- Turns a cable's pull into the sideways swing of a front derailleur's cage. One per derailleur, 30,000 a year.
- Datum: upper pivot axis, link hanging straight down. Levels run along the pivot, forward positive, from the seat tube's axis.
- Upper pivot: 6 mm journal, 10.2 mm long, behind a thrust face at level −1.7. A flanged lined bush, 7 mm outside and 10 mm long with a 0.5 mm flange, runs on it.
- Lower pivot: 4 mm pin, 23.5 mm below, between cage ears at levels −12.6 and 0.9. Lined bushes 4 × 5 × 4 are available.
- Cable: 1.2 mm, pulled straight down at about level −12. The cage must move 0.75 to 1.1 mm per millimetre of cable over 33° of swing, starting with the foot 5° inboard.
- The cable is pinched by an M5 bolt, 9 mm under the head, with a 10 mm washer 1.5 mm thick. The washer's tab, 3 mm wide, lies under the arm, 6.5 mm below the bolt's axis, and keeps it from turning.
- The clamp band, 19.4 mm in radius, is centred 41.5 mm inboard of the pivot.
- Load: 150 N of cable. Wet and dirty.

One forging in 6061-T6 serves as both link and cable arm, so the 150 N goes straight from cable to cage. It is anodised, and its bores, pad and end faces are milled.

The cable runs over a peg 22.8 mm from the pivot. With the peg's radius its lever is 24 to 25 mm, close to the link's 23.5 mm, so the cage moves about 0.84 to 0.98 mm per millimetre of cable. The finger's front is cut back to swing past the band, with an R4 cove that keeps metal behind the peg.

The foot is 13.1 mm wide and has 0.2 mm of play at each ear. A bush at each end of it resists twisting. The upper boss is 9.5 mm long, with the bush's flange beyond it as the thrust face.

The cable lies in a groove 0.4 mm deep beside the tapped M5 hole. About 6.7 mm of the bolt's thread engages.

The model, in FreeCAD:

```python
"""Outer link."""

import FreeCAD as App
import Part
from FreeCAD import Vector
from math import acos, atan2, cos, degrees, radians, sin, tan


def polar(length, angle):
    return Vector(length * cos(radians(angle)), length * sin(radians(angle)))


DRAFT, STOCK = 3, 1.1  # of the forging, and on its cable pad; the other milled faces have 0.5 to 0.9
LEAN = tan(radians(DRAFT))
LINK = 23.5  # between a link's centres
WORKING = 21
OUTER_SEAT = -1.7  # the body's face under the link
BUSH_BORE = 6
BUSH_L = 10
PIN_D = 4
BUSH_WALL = 0.5
END_PLAY = 0.2
BUSH_D, PIN_BUSH_D, BOSS_L = BUSH_BORE + 2 * BUSH_WALL, PIN_D + 2 * BUSH_WALL, BUSH_L - BUSH_WALL
OUTER_FACE = OUTER_SEAT - BUSH_WALL - END_PLAY / 2  # the link's front face
FOOT = Vector(0, -LINK)
BOSS_R, FOOT_R, FOOT_REAR, FOOT_FRONT, OUTER_PARTING, LINK_EDGE, SPOT_R = 5, 3.8, -12.4, 0.7, -7, 1.3, 9.5
ANCHOR, ANCHOR_R, PAD_R, PAD_LEVEL = Vector(13, 10), 5.3, 4.8, -11.8
FINGER, FINGER_R, PEG_R, PEG_LEVEL = Vector(22, 6), 2.3, 1.7, -14  # the cable runs over this peg, and down past the band
FINGER_CUT_R, FINGER_LEVEL, FINGER_COVE = 8, -10, 4  # the finger's tip is cut back where it swings past the band, in a cove that backs the peg
FINGER_CUT = FINGER + polar(FINGER_CUT_R - 0.8, WORKING)
GROOVE_D, GROOVE_DEPTH, GROOVE_OFF = 1.5, 0.4, 3.4  # for a 1.2 mm gear cable
LINK_PROFILE = [(FOOT, FOOT_R), (Vector(13.4, -15.2), -11.5), (Vector(9.3, -0.4), -4), (FINGER, FINGER_R), (ANCHOR, ANCHOR_R), (Vector(), BOSS_R), (Vector(-5.4, -19.3), -2.5)]
FLANK_SKEW = 30
REAR_FLANK = [(-28, -12.9), (-19, -12.9, 18), (-12, -11.1, 18), (-4, -12.4, 20), (3.5, -12.4, 10), (10, -10.5, 10), (24, -10.5)]
FRONT_FLANK = [(-28, 1.2), (-19.5, 1.2, 5), (-13.5, -2.4, 10), (-7, -2.1, 10), (-3.5, -1.4, 10), (4, -1.4, 5), (9.5, -3.9, 12), (24, -3.9)]
CABLE_M = 5
WASHER_D = 10


def blended(runs):
    """The wire along straight runs (from, to), with a tangent arc wherever two don't meet."""
    edges = []
    for (a, b), (c, _) in zip(runs, runs[1:] + runs[:1]):
        edges.append(Part.LineSegment(a, b).toShape())
        gap = (c - b).Length
        if gap > 1e-6:
            bisector = (b - a).normalize() + (c - b).normalize()
            middle = b + bisector * (gap / bisector.Length ** 2)
            edges.append(Part.Arc(b, middle, c).toShape())
    return Part.Wire(edges)


def outline(x, corners):
    """A wire across the X axis at x, from corners (y, z) or (y, z, radius)."""
    points, ends = [Vector(x, *c[:2]) for c in corners], []
    for before, point, after, corner in zip(points[-1:] + points, points, points[1:] + points[:1], corners):
        into, onward = (point - before).normalize(), (after - point).normalize()
        back = sum(corner[2:]) * tan(into.getAngle(onward) / 2)
        ends += [point - into * back, point + onward * back]
    return blended(list(zip(ends[1::2], ends[2::2] + ends[:1])))


def belt(circles):
    """A belt that runs anticlockwise round circles (centre, radius); a negative radius is a hollow."""
    runs = []
    for (a, ra), (b, rb) in zip(circles, circles[1:] + circles[:1]):
        step = b - a
        out = polar(1, degrees(atan2(step.y, step.x) - acos((ra - rb) / step.Length)))
        runs.append((a + out * ra, b + out * rb))
    return blended(runs)


def drafted(circles, parting, low, high):
    """A forging's belt outline, drafted from its parting plane down to low and up to high."""
    sections = []
    for level in (low, parting, high):
        inset = abs(level - parting) * LEAN
        sections.append(belt([(centre + Vector(0, 0, level), radius - inset) for centre, radius in circles]))
    return Part.makeLoft(sections, True, True)


def spot(place, level, radius, up):
    """What a cutter takes above (1) or below (-1) a level."""
    return Part.makeCylinder(radius, 7, place + Vector(0, 0, level), Vector(0, 0, up))


def rounded(solid, radius):
    """The solid with its lowest edge filleted."""
    return solid.makeFillet(radius, [min(solid.Edges, key=lambda edge: edge.CenterOfMass.z)])


def peg(place, radius, root, tip):
    root_r = radius + (root - tip) * LEAN
    return rounded(Part.makeCone(radius, root_r, root - tip, place + Vector(0, 0, tip)), 0.8)


def groove_ends():
    along = (FINGER - ANCHOR).normalize()
    middle = ANCHOR + Vector(-along.y, along.x) * GROOVE_OFF
    return middle - along * 4.5, middle + along * 4.5


def outer_link_forging():
    flanks = Part.Face(outline(-40, REAR_FLANK + FRONT_FLANK[::-1])).extrude(Vector(80, 0, 0))
    flanks = flanks.rotated(Vector(), Vector(0, 0, 1), -FLANK_SKEW)
    forging = drafted(LINK_PROFILE, OUTER_PARTING, -15, 3).common(flanks)
    edges = [e for flank in forging.Faces if abs(flank.normalAt(*flank.ParameterRange[::2]).z) > 0.5 for e in flank.Edges]
    rim = [e for e in edges if sum(e.isSame(other) for other in edges) == 1]
    return (
        forging.makeFillet(LINK_EDGE, rim)
        .fuse(peg(ANCHOR, PAD_R, OUTER_PARTING, PAD_LEVEL - STOCK))
        .fuse(peg(FINGER, PEG_R, OUTER_PARTING, PEG_LEVEL))
    )


a, b = (end + Vector(0, 0, PAD_LEVEL + GROOVE_DEPTH - GROOVE_D / 2) for end in groove_ends())
link = outer_link_forging()
for place, level, up in ((Vector(), OUTER_FACE, 1), (Vector(), OUTER_FACE - BOSS_L, -1), (FOOT, FOOT_FRONT, 1), (FOOT, FOOT_REAR, -1)):
    link = link.cut(spot(place, level, SPOT_R, up))
link = link.cut(spot(ANCHOR, PAD_LEVEL, WASHER_D / 2, -1))
link = link.cut(rounded(spot(FINGER_CUT, FINGER_LEVEL, FINGER_CUT_R, 1), FINGER_COVE))
link = link.cut(Part.makeCylinder(GROOVE_D / 2, (b - a).Length, a, b - a))
for place, d in ((Vector(), BUSH_D), (FOOT, PIN_BUSH_D), (ANCHOR, CABLE_M)):
    link = link.cut(Part.makeCylinder(d / 2, 80, place - Vector(0, 0, 40)))

result = link
Part.show(result)
```
